This is the lower half of a walking toy's foot. It carries two wheels and hangs on the leg's two links.

Datum: the floor under the front ankle pin, in the foot's middle; y to the rear.
- Links: hubs 23.6 mm wide on two steel pins, 2 mm across and 40 mm long, at z 16, y 0 and 14.
- Wheels: 12 mm across, 8.2 mm wide, on axles 2 × 12 mm at z 6, y -31 and 30.3.
- Pawls above them turn on 1.9 mm journals, 12 mm over all, at z 13.4, y -27.1 and 34.2.
- Foot upper: meets at z 9.5, where it is 48 mm wide and 80 mm long. Before y -23 the sole's edge stays 1.4 mm below it, which leaves a slot round the toe, with four notches. Its ribs reach down over axles and journals to z 7.05 and 14.45, just clear of both, as the pawls must swing freely. Its screw bosses end at z 14, at (x, y) = (13, -25) and (-13, 25.5), for 2.3 × 8 mm screws from below.
- Load: 67 N down on the toe, 40 mm before the front pin.
- Wheels and pawls are dropped in from above.
- 400,000 a year.

The toe load governs. It puts 67 × 40/14 = 191 N on the rear pin and 67 + 191 = 258 N on the front one. Open notches would let the pins lift out, so they run in closed eyes through two cheeks, each 2.6 mm thick. An eye bears 129/(2 × 2.6) = 25 MPa, which ABS stands. The cheeks stand 0.25 mm off the links' hubs, and ribs tie them to the side walls and run on toward toe and heel.

Axles and journals carry far less, so they lie in slots that are open at the top. That makes assembly a matter of dropping things in, and the upper closes the slots.

The piece is an ABS tray with a 1.5 mm floor, moulded along z; only the eyes need slides from the sides. Its underside is 1 mm above the floor, and the wheels reach through windows. Two tubes take the screws from below and meet the upper's bosses. Inside corners at the floor are rounded, where cracks would start.

The part in build123d (millimetres):

```python
"""Sole."""

import functools
import math
from bisect import bisect
from itertools import accumulate
from build123d import *

FRONT, REAR = -1, 1
LEFT, RIGHT = 1, -1
THIN_WALL = 1.5
DRAFT, SHUT = 1.5, 3  # SHUT: where steel shuts on steel
RIB = 1.1
RIB_DRAFT = 0.6
ROOT = 0.45
LIP_HIGH = 0.9
CLEAR = 2.7
WELL = 4.9
TUBE = 7.3
FLOOR = 1.5
ANKLE_Z = 16
IDLER_Y = 14
PIN = 2
ANKLE_PIN_LONG = 40
ANKLE_CHEEK, ANKLE_EYE = (12.05, 14.65), 3.4  # x of the sole's cheeks, and their reach round each pin
SNUG = 0.02
FOOT_POWER = (2.6, 3.3)
SOLE = ((1, -23.2, 23.2, 39.6, 38), (12, -24.3, 24.3, 40.7, 39.2))
SOLE_TOP, TOE_SLOT, TOE_SLOT_Y, TOE_NOTCHES = 9.5, 1.4, -23, (-18.5, -10.5, 10.5, 18.5)
FOOT_SCREWS, FOOT_SCREW_Z = ((13, -25), (-13, 25.5)), 14
WHEELS = (-31, 30.3)
WHEEL_R = 6
AXLE_LONG = 12
PAWL_AT = (3.9, 7.4)
CHEEK = (4.4, 7.3)


def tan(angle):
    return math.tan(math.radians(angle))


def slab(lo, hi):
    """The box between two corners."""
    return Solid.make_box(*(abs(b - a) for a, b in zip(lo, hi)), Plane(tuple(map(min, lo, hi))))


def rod(start, end, d, draft=0.0):
    """A round bar, d across at its start, that grows by the draft."""
    way = Vector(end) - Vector(start)
    at = Plane(start, z_dir=way)
    return Solid.make_cone(d / 2, d / 2 + way.length * tan(draft), way.length, at) if draft else Solid.make_cylinder(d / 2, way.length, at)


def rounded(corners, grow=0.0):
    """The face through corners (u, v) or (u, v, radius), grown all round."""
    points = [Vector(*c[:2]) for c in corners]
    hand = math.copysign(1, sum(a.cross(b).Z for a, b in zip(points, points[1:] + points[:1])))
    marks = []
    for k, p in enumerate(points):
        a, b = (p - points[k - 1]).normalized(), (points[(k + 1) % len(points)] - p).normalized()
        turn = math.atan2(a.cross(b).Z, a.dot(b))
        out = Vector((a + b).Y, -(a + b).X).normalized() * hand
        p = p + out * (grow / math.cos(turn / 2))
        convex = math.copysign(1, turn) * hand
        r = max(corners[k][2] + convex * grow, 0.2) if len(corners[k]) > 2 else 0
        back = r * abs(math.tan(turn / 2))
        marks.append((p - a * back, p - out * (convex * r * (1 / math.cos(turn / 2) - 1)), p + b * back) if r else (p,))
    edges = []
    for mark, after in zip(marks, marks[1:] + marks[:1]):
        if len(mark) > 1:
            edges.append(Edge.make_three_point_arc(*mark))
        edges.append(Edge.make_line(mark[-1], after[0]))
    return Face(Wire(edges))


def prism(corners, axis, start, end, draft=0.0, grow=0.0):
    """An outline in the two other coordinates, run along "x", "y" or "z"; it grows from its start by the draft."""
    plane, sign = {"x": (Plane.YZ, 1), "y": (Plane.XZ, -1), "z": (Plane.XY, 1)}[axis]
    first = plane.offset(sign * start) * rounded(corners, grow)
    if not draft:
        return Solid.extrude(first, plane.z_dir * sign * (end - start))
    last = plane.offset(sign * end) * rounded(corners, grow + abs(end - start) * tan(draft))
    return Solid.make_loft([first.outer_wire(), last.outer_wire()], ruled=True)


def oblong(u0, u1, v0, v1, *radius):
    return [(u, v, *radius) for u, v in ((u0, v0), (u1, v0), (u1, v1), (u0, v1))]


def section(z, sizes, power, lean, side, past):
    """The outline at height z. sizes: its reach to -x, +x, the front and the rear. power: 2 an ellipse, 3 full, 5 nearly square."""
    middle, half, edges = (sizes[1] - sizes[0]) / 2, (sizes[0] + sizes[1]) / 2, []
    for way, reach, n in zip((FRONT, REAR), sizes[2:], power):
        if side == -way:
            continue
        start, deep = -side * past, reach + past * abs(side)
        slant = min(lean * deep, 0.6 * half)
        turns = [k * math.pi / 400 for k in range(401)]
        rise = [abs(math.sin(t)) ** (2 / n) if 0 < k < 400 else 0 for k, t in enumerate(turns)]
        fine = [Vector(middle + (half - slant * r) * math.copysign(abs(math.cos(t)) ** (2 / n), math.cos(t)), start + way * deep * r, z) for t, r in zip(turns, rise)]
        run = [0, *accumulate((b - a).length for a, b in zip(fine, fine[1:]))]
        spots = [(bisect(run, s := run[-1] * k / 12) - 1, s) for k in range(1, 12)]
        points = [fine[0], *(fine[i] + (fine[i + 1] - fine[i]) * ((s - run[i]) / (run[i + 1] - run[i])) for i, s in spots), fine[-1]]
        ways = [Vector(-slant, out * way * deep, 0).normalized() * (run[-1] / 12) for out in (1, -1)]
        edges.append(Edge.make_spline(points, ways, parameters=list(range(13)), scale=False))
    return Wire([edges[0], Edge.make_line(points[0], points[-1])] if side else edges)


def even(rows):
    """Rows at even steps, on curves that pass through the given ones and never overshoot them."""
    steps = [math.hypot(b[0] - a[0], max(abs(v - u) for u, v in zip(a[1:], b[1:]))) for a, b in zip(rows, rows[1:])]
    rates = [[(v - u) / h for u, v in zip(a, b)] for a, b, h in zip(rows, rows[1:], steps)]
    slopes = [rates[0], *([2 * p * q / (p + q) if p * q > 0 else 0 for p, q in zip(a, b)] for a, b in zip(rates, rates[1:])), rates[-1]]
    out, count = [], 2 * len(rows) - 2
    for i in range(count):
        s, k = i * sum(steps) / (count - 1), 0
        while k < len(steps) - 1 and s > steps[k]:
            s, k = s - steps[k], k + 1
        t, h = s / steps[k], steps[k]
        out.append([(1 + 2 * t) * (1 - t) ** 2 * a + t * (1 - t) ** 2 * h * p + t * t * (3 - 2 * t) * b + t * t * (t - 1) * h * q for a, b, p, q in zip(rows[k], rows[k + 1], slopes[k], slopes[k + 1])])
    return out


@functools.cache
def lofted(rows, power, inset=0.0, side=0):
    """A smooth solid through rows (z, x0, x1, front, rear), inset under their skin. With a side: that half, with draft, reaching past the seam."""
    rows, wires = even([(z, -x0, x1, front, rear) for z, x0, x1, front, rear in rows]), []
    for k, (z, *sizes) in enumerate(rows):
        a, b = rows[max(k - 1, 0)], rows[min(k + 1, len(rows) - 1)]
        slopes = [(v - u) / (b[0] - a[0]) for u, v in zip(a[1:], b[1:])]
        shift = inset * sum(s / math.hypot(1, s) for s in slopes) / 4
        sizes = [size + s * shift - inset * math.hypot(1, s) for size, s in zip(sizes, slopes)]
        lean = abs(side) * tan(DRAFT) * min(math.hypot(1, max(map(abs, slopes[:2]))), 4)
        wires.append(section(z + shift, sizes, power, lean, side, LIP_HIGH + 0.5 + inset / 10))
    return Solid.make_loft(wires)


def one(shape):
    """The solids of a boolean's result as one shape."""
    solids = [s for part in (shape if isinstance(shape, list) else [shape]) for s in part.solids()]
    return solids[0] if len(solids) == 1 else Compound(solids)


def join(first, *rest):
    return one(first.fuse(*rest)) if rest else first


def less(first, *rest):
    return one(first.cut(*rest)) if rest else first


def common(first, second):
    return one(first.intersect(second))


def inside_corners(part, shortest=0.0, turn=60):
    """The edges, so long at least, at which two faces meet in a hollow and turn by more than that angle."""
    sides, corners = {}, []
    for face in part.faces():
        for edge in face.edges():
            sides.setdefault(edge, []).append((edge, face))
    for (edge, face), (_, other) in (two for two in sides.values() if len(two) == 2 and two[0][0].length > shortest):
        a, b = face.normal_at(edge @ 0.5), other.normal_at(edge @ 0.5)
        if a.cross(b).dot(edge % 0.5) < 0 and a.get_angle(b) > turn:
            corners.append(edge)
    return ShapeList(sorted(corners, key=lambda edge: -round(edge.length, 2)))


def lying_at(axis, *levels):
    """A filter for edges that lie in one of these planes across the axis."""
    return lambda edge: any(all(abs((edge @ t).dot(axis.direction) - level) < 0.01 for t in (0, 0.5, 1)) for level in levels)


def floored(room, way, radius):
    """A room or a body, rounded along the edge of its furthest face that way."""
    return room.fillet(radius, room.faces().sort_by(Axis((0, 0, 0), way))[-1].edges())


def sided(shape, hand):
    """A left-hand shape, or its mirror image."""
    return shape if hand == LEFT else shape.mirror(Plane.YZ)


def pair(shape):
    return [shape, sided(shape, RIGHT)]


def sole_skin(inset):
    return lofted(SOLE, FOOT_POWER, inset)


def stations():
    """y and z of each wheel's axle and of its pawl's pivot."""
    return [((y, WHEEL_R), (y + PAWL_AT[0], WHEEL_R + PAWL_AT[1])) for y in WHEELS]


def toe_slot():
    """The slot under the toe cap, with its notches."""
    notches = [prism([(x - 2.6, SOLE_TOP), (x, SOLE_TOP - TOE_SLOT - 3, 0.5), (x + 2.6, SOLE_TOP)], "y", -44, TOE_SLOT_Y - 1) for x in TOE_NOTCHES]
    return join(prism(oblong(-28, 28, -45, TOE_SLOT_Y), "z", SOLE_TOP - TOE_SLOT, 12, SHUT), *notches)


def sole_wells():
    return [join(rod((x, y, FOOT_SCREW_Z - FLOOR), (x, y, -2), WELL, RIB_DRAFT), rod((x, y, 0), (x, y, 20), CLEAR)) for x, y in FOOT_SCREWS]


def ankle_eyes(start):
    """Closed holes through the cheeks, for the ankle pins."""
    return [along_x((y, ANKLE_Z), start, ANKLE_PIN_LONG / 2, PIN + SNUG) for y in (0, IDLER_Y)]


def along_x(at, x0, x1, d, draft=0.0):
    return rod((x0, *at), (x1, *at), d, draft)


low, r = SOLE[0][0], PIN / 2 + 0.05
floor = low + THIN_WALL

def notches(x, places):
    with BuildPart() as cut:
        with BuildSketch(Plane.YZ):
            with Locations(*((y, z + 5) for y, z in places)):
                SlotCenterToCenter(10, 2 * r, rotation=90)
        extrude(amount=x, both=True)
    return cut.part

with BuildPart() as p:
    add(common(sole_skin(0), slab((-30, -50, 0), (30, 50, SOLE_TOP))))
    add(floored(common(sole_skin(THIN_WALL), slab((-30, -50, floor), (30, 50, 20))), (0, 0, -1), THIN_WALL / 2), mode=Mode.SUBTRACT)
    add(toe_slot(), mode=Mode.SUBTRACT)
    add(pair(prism(oblong(*ANKLE_CHEEK, -ANKLE_EYE, IDLER_Y + ANKLE_EYE), "z", ANKLE_Z + ANKLE_EYE, floor - 0.5, RIB_DRAFT)))
    x = sum(ANKLE_CHEEK) / 2
    brace = prism(oblong(x, 26, (IDLER_Y - RIB) / 2, (IDLER_Y + RIB) / 2), "z", SOLE_TOP - 0.3, floor - 0.5, RIB_DRAFT)
    keel = prism(oblong(x - RIB / 2, x + RIB / 2, FOOT_SCREWS[0][1], FOOT_SCREWS[1][1]), "z", SOLE_TOP - 0.4, floor - 0.5, RIB_DRAFT)  # from the cheek to toe and heel
    add([common(rib, sole_skin(THIN_WALL / 2)) for rib in pair(brace)] + pair(keel))
    add([rod((x, y, FOOT_SCREW_Z), (x, y, floor - 0.5), TUBE, RIB_DRAFT) for x, y in FOOT_SCREWS])
    fillet(inside_corners(p.part).filter_by(lambda edge: min((edge @ 0).Z, (edge @ 1).Z) < floor + 0.01), ROOT)
    for (y, z), (pawl_y, pawl_z) in stations():
        end = pawl_y + 2.2 if y < 0 else SOLE[0][4] - 0.6  # the rear cheeks run into the heel's wall
        cheek = prism(oblong(CHEEK[0] + 0.05, CHEEK[1] - 0.05, y - 2.7, end), "z", pawl_z + r - 0.05, floor - 0.5, RIB_DRAFT)
        steps = (y - 10, pawl_y - 2.3, z + r - 0.05), (pawl_y + 2.3, y + 15, SOLE_TOP - 0.3)
        add(pair(less(cheek, *(prism(oblong(0, 20, y0, y1), "z", top, 20, RIB_DRAFT) for y0, y1, top in steps))))
        add(notches(AXLE_LONG / 2 + 0.15, [(y, z), (pawl_y, pawl_z)]), mode=Mode.SUBTRACT)
        add(slab((-CHEEK[0] + 0.1, y - 5.4, 0), (CHEEK[0] - 0.1, y + 5.4, floor + 0.3)), mode=Mode.SUBTRACT)
    fillet(inside_corners(p.part, 6).filter_by(lying_at(Axis.Z, floor)).filter_by(lambda edge: abs((edge @ 0.5).X) > CHEEK[1]), ROOT)
    add(ankle_eyes(-ANKLE_PIN_LONG / 2), mode=Mode.SUBTRACT)
    add(sole_wells(), mode=Mode.SUBTRACT)

result = p.part
```
